A planetary gearbox in a powered knee needs its output member, which holds three planets on a 12 mm radius and delivers 18 N m to a flat plate through six M3 screws and two pressed 3 mm dowels on a 22 mm circle. With heights from that plate, it runs in a bearing of 30 mm bore at 10 to 15 mm and holds a 9 × 4 mm sun bearing in a 1 mm O-ring at 12.7 to 16.7 mm; each planet has a 10 mm pinion at 17 to 24.5 mm and an 18.7 mm wheel at 24.5 to 28.5 mm on a 3 mm pin, whose far end sits in a cap that lands at 28.9 mm with M3 screws at 12.8 mm radius. A fixed ring gear leaves 32.2 mm clear round it, each pin is loaded with 500 N, and the yearly need is 4,000.

Both ends of each pin need support, so the part is a solid foot with three posts that rise between the planets to the cap. The posts are slender: beside the cap's M3 threads only about 1.1 mm of metal is left toward each wheel. That calls for 7075 and not a softer alloy.

The bearing's journal and the sun bearing's seat are turned in one chucking to share an axis. The planets' bays are then milled, 11.2 mm wide for the pinions and 19.6 mm for the wheels, which leaves 0.6 and 0.45 mm round the teeth. The body is 31.6 mm across and clears the ring gear by 0.3 mm.

Pressed pins would swell the journal beside them, so their holes are 3.02 mm for bonding. Each pin sits 4.8 mm deep. Even its full 500 N presses with only 500 / (3 × 4.8) = 35 MPa. The dowels are pressed in lower down, where the outside is relieved to 29.9 mm.

The part in OpenSCAD (millimetres):

```openscad
// Carrier. The plate's face, from which the brief's heights count, lies at z = 9.5.

$fn = 96;
eps = 0.01;

SPAR_T = 4;
SHANK_SPAR_Z = 5.5;
SHANK_SPAR_TOP = SHANK_SPAR_Z + SPAR_T;
MODULE = 0.5;
SUN_TEETH = 12;
WHEEL_TEETH = 36;
PLANETS = 3;
PLANET_R = MODULE * (SUN_TEETH + WHEEL_TEETH) / 2;
PRESS = 0.02;
BOND = 0.02;
LEAD = 0.3;  // lead-in chamfers
OUTPUT_BEARING = [30, 41, 5];  // crossed-roller RAU3005
SUN_BEARING = [4, 9, 4];  // 684
OUTPUT_BEARING_Z = 19.5;
SUN_BEARING_Z = 22.2;
FLOAT = 0.06;
O_GROOVE = [0.8, 1.3];
OUTPUT_PCD = 22;
CARRIER_D = 31.6;
CARRIER_FLOOR = 26.2;
CARRIER_TOP = 38.4;
CARRIER_CORE = 18;
CARRIER_HOLLOW = [14, 9];
CARRIER_NECK = 29.9;  // relieved below the journal, where the dowels are pressed in
JOURNAL_Z = 18.5;
// radii of the planets' bays
PINION_ROOM = 5.6;
WHEEL_ROOM = 9.8;
WHEEL_ROOM_Z = 33.4;
CAP_SCREW_R = 12.8;
CAP_T = 2.8;
PLANET_PIN = [3, 19.8];
DOWEL = [3, 8];
DOWEL_DEPTH = 5;
// threads: length, drilled; relief: diameter, depth
CAP_THREAD = [8.2, 9.5];
OUTPUT_THREAD = [7, 8.5];
SUN_RELIEF = [7, 2];

OUTPUT_TOP = OUTPUT_BEARING_Z + OUTPUT_BEARING[2];
PIN_Z = CARRIER_TOP + CAP_T - PLANET_PIN[1];
SUN_SEAT = SUN_BEARING[1] + 2 * FLOAT;
SUN_GROOVE = [
    SUN_BEARING[1] + 2 * O_GROOVE[0],
    SUN_BEARING_Z + (SUN_BEARING[2] - O_GROOVE[1]) / 2,
    SUN_BEARING_Z + (SUN_BEARING[2] + O_GROOVE[1]) / 2
];
OUTPUT_JOURNAL = OUTPUT_BEARING[0] - BOND;  // a press would take the thin ring's play: it is bonded
CARRIER_OUTSIDE = [
    [CARRIER_NECK - 2 * LEAD, SHANK_SPAR_TOP],
    [CARRIER_NECK, SHANK_SPAR_TOP + LEAD],
    [CARRIER_NECK, JOURNAL_Z - LEAD],
    [OUTPUT_JOURNAL, JOURNAL_Z],
    [OUTPUT_JOURNAL, OUTPUT_TOP],
    [CARRIER_D, OUTPUT_TOP],
    [CARRIER_D, CARRIER_TOP]
];

module circle_of(r, count, start = 0) {
    for (k = [0 : count - 1])
        rotate(start + k * 360 / count)
            translate([r, 0, 0])
                children();
}

// A round post, d across, from z0 up to z1.
module post(d, z0, z1) {
    translate([0, 0, z0])
        cylinder(d = d, h = z1 - z0);
}

// A solid of revolution about z from (diameter, z) corners.
module spun(profile) {
    rotate_extrude()
        polygon([for (p = profile) [p[0] / 2, p[1]]]);
}

// A blind hole from z0 to z1 with the drill's point.
module drilled(d, z0, z1, point = 140) {
    way = sign(z1 - z0);
    start = z0 - way * eps;
    tip = z1 + way * d / 2 / tan(point / 2);
    spun([[0, start], [d, start], [d, z1], [0, tip]]);
}

// A blind tapped hole: thread and drilled depth are signed lengths from z0.
module tapped(d, pitch, z0, thread, depth) {
    way = sign(depth);
    start = z0 - way * eps;
    core = d - pitch;
    spun([
        [0, start], [d, start], [d, z0 + thread],
        [core, z0 + thread], [core, z0 + depth],
        [0, z0 + depth + way * core / 2 / tan(70)]
    ]);
}

module solid_turned(outside) {
    spun(concat(
        [[0, outside[0][1]]],
        outside,
        [[0, outside[len(outside) - 1][1]]]
    ));
}

difference() {
    solid_turned(CARRIER_OUTSIDE, $fn = 192);

    post(CARRIER_CORE, CARRIER_FLOOR, CARRIER_TOP + eps);

    // a bay for each planet, with three posts between; its pin is bonded, since a press would swell the journal
    circle_of(PLANET_R, PLANETS) {
        post(2 * PINION_ROOM, CARRIER_FLOOR, WHEEL_ROOM_Z + eps);
        post(2 * WHEEL_ROOM, WHEEL_ROOM_Z, CARRIER_TOP + eps);
        drilled(PLANET_PIN[0] + BOND, CARRIER_FLOOR, PIN_Z - 0.8);
    }

    post(SUN_SEAT, SUN_BEARING_Z, CARRIER_FLOOR + eps);
    post(SUN_GROOVE[0], SUN_GROOVE[1], SUN_GROOVE[2]);
    post(SUN_RELIEF[0], SUN_BEARING_Z - SUN_RELIEF[1], SUN_BEARING_Z + eps);

    post(CARRIER_HOLLOW[0], SHANK_SPAR_TOP - eps, SHANK_SPAR_TOP + CARRIER_HOLLOW[1]);

    circle_of(CAP_SCREW_R, PLANETS, 60)
        tapped(3, 0.5, CARRIER_TOP, -CAP_THREAD[0], -CAP_THREAD[1]);
    circle_of(OUTPUT_PCD / 2, 6, 30)
        tapped(3, 0.5, SHANK_SPAR_TOP, OUTPUT_THREAD[0], OUTPUT_THREAD[1]);
    circle_of(OUTPUT_PCD / 2, 2)
        drilled(DOWEL[0] - PRESS, SHANK_SPAR_TOP, SHANK_SPAR_TOP + DOWEL_DEPTH);
}
```
